- Three of these hold a drive board above a metal flange in a robot joint. Sensors under the board read magnetic rings at a gap of only 0.5 mm, so height and position count.
- From the flange's face to the board's underside: 19.5 mm.
- Flange: a Ø4 hole, 1.6 deep, with an M2.5 thread below it.
- Board: 1.6 mm thick, with a Ø4 hole.
- One M2.5 × 30 screw passes down through washer (Ø6 × 0.5), board and post into the flange.
- Light load: the board's weight and plugs being pushed in. Vibration.
- 4,500 a year.

A bought threaded standoff would leave the board to shift within its screw holes. This post locates it instead: a pilot at each end, Ø3.96 in the Ø4 holes, keeps the sensors over their rings.

Each pilot is 1.4 mm long for a 1.6 mm deep hole. The washer therefore clamps the board and not the pilot's end, and the post stands on its shoulder. The distance between the shoulders is 19.5 mm and sets the sensor gap.

The body is Ø6, as wide as the washer, so the board is squeezed between equal faces. A 2.7 mm bore lets the M2.5 screw through and leaves 0.6 mm of wall in the pilots, which only locate. 6061 turns quickly from bar; the bore is drilled from both ends.

The model, in CadQuery:

```python
"""Large board post."""

import cadquery as cq

PLAY = 0.04  # a pilot is this much under its bore
POST_D = 6
POST_PILOT_D = 4
POST_PILOT = 1.4

post = 19.5

# One pilot stands in the rear flange, and the other centres the board.
pilots = (
    cq.Workplane("XY", origin=(0, 0, -POST_PILOT))
    .circle((POST_PILOT_D - PLAY) / 2)
    .extrude(post + 2 * POST_PILOT)
    .faces("<Z or >Z")
    .edges()
    .chamfer(0.3)
)

result = (
    cq.Workplane("XY")
    .circle(POST_D / 2)
    .extrude(post)
    .union(pilots)
    .faces(">Z")
    .workplane(origin=(0, 0, 0))
    .hole(2.7)
)
```
